Ten rollers carry a tracked machine on the inside of its rubber tracks; we build 60 machines a year, so 600 rollers. Please design the roller body.

It turns on a fixed axle, 30 mm thick in the middle, on two ball bearings of 52 mm outside and 18 mm width. Outside each lies a 52 × 7 mm lip seal in a seat 8 mm deep. The axle's centre is 55 mm above the track's inner face. The frame plates are 146 mm apart. At each end stands a fixed cap with a 6 mm rim, which needs a gap of 1 mm to the roller.

The track has two rows of guide lugs, 20 mm high, which reach from 20 to 42 mm on each side of its middle. Between the rows are windows 26 mm wide.

Worst load: 9.6 kN on one roller, on a stone. Grit is everywhere.

The roller is 110 mm in diameter and 132 mm wide, which leaves 1 mm to the cap at each end. It is turned from C45 hollow bar, since the bore has to be open anyway.

Two grooves let the guide lugs pass. Each is 28 mm wide and 23 mm deep, 3 mm more than the lugs on every side. They leave three treads. The middle one is 34 mm wide, so it bridges the 26 mm windows. The outer ones are 21 mm each and carry outside the lugs.

The bore is 44 mm, opened at each end to the bearing's size for 26 mm: 8 for the seal and 18 for the bearing. The load turns relative to the outer ring, so the seat is slightly under 52 mm and grips it.

The thinnest wall is 6 mm, over the 5 mm where groove and bearing seat overlap. A deeper groove would cost wall there.

The model, in build123d:

```python
"""Roller."""

import math
from build123d import *

ROLLER_W = 132
ROLLER_R, ROLLER_GROOVE_R, ROLLER_GROOVE = 55, 32, (17, 45)
BEARING_D = 52
ROLLER_BEARING_W = 18
SEAL_SEAT = 8
WHEEL_BORE = 44


def edges_through(corners, closed=True):
    """Lines from corner to corner, with an arc at each corner that has a radius."""
    points, runs = [Vector(*c[:2]) for c in corners], []
    for k, (corner, point) in enumerate(zip(corners, points)):
        if len(corner) < 3:
            runs.append([point])
            continue
        back, on = (points[k - 1] - point).normalized(), (points[(k + 1) % len(points)] - point).normalized()
        half, radius = math.radians(back.get_angle(on)) / 2, corner[2]
        reach = radius / math.tan(half)
        runs.append([point + back * reach, point + (back + on).normalized() * (radius / math.sin(half) - radius), point + on * reach])
    edges = []
    for k, run in enumerate(runs):
        if len(run) == 3:
            edges.append(Edge.make_three_point_arc(*run))
        if (closed or k < len(runs) - 1) and (run[-1] - runs[(k + 1) % len(runs)][0]).length > 1e-6:
            edges.append(Edge.make_line(run[-1], runs[(k + 1) % len(runs)][0]))
    return edges


def face_of(edges):
    face = Face(Wire(edges))
    return face if face.normal_at().Z > 0 else -face


def outline(corners, mode=Mode.ADD):
    add(face_of(edges_through(corners)), mode=mode)


def turned(corners):
    with BuildPart() as part:
        with BuildSketch(Plane.XZ):
            outline(corners)
        revolve(axis=Axis.Z)
    return part.part


def wheel_bore(wide, bearing_w):
    """Half the inside of a wheel, from its face inward: lead-in, seat of seal and bearing, shoulder."""
    face, seat = wide / 2, (BEARING_D - 0.014) / 2  # M7: the outer ring turns under load
    floor = face - SEAL_SEAT - bearing_w
    return [(seat + 1, face), (seat, face - 1), (seat, floor), (WHEEL_BORE / 2, floor)]


def wheel_section(half):
    return [*half, *((c[0], -c[1], *c[2:]) for c in reversed(half))]


(inner, outer), face = ROLLER_GROOVE, ROLLER_W / 2
tread = [(ROLLER_R, inner), (ROLLER_GROOVE_R, inner), (ROLLER_GROOVE_R, outer), (ROLLER_R, outer), (ROLLER_R, face - 2), (ROLLER_R - 2, face)]

result = turned(wheel_section([*tread, *wheel_bore(ROLLER_W, ROLLER_BEARING_W)]))
```
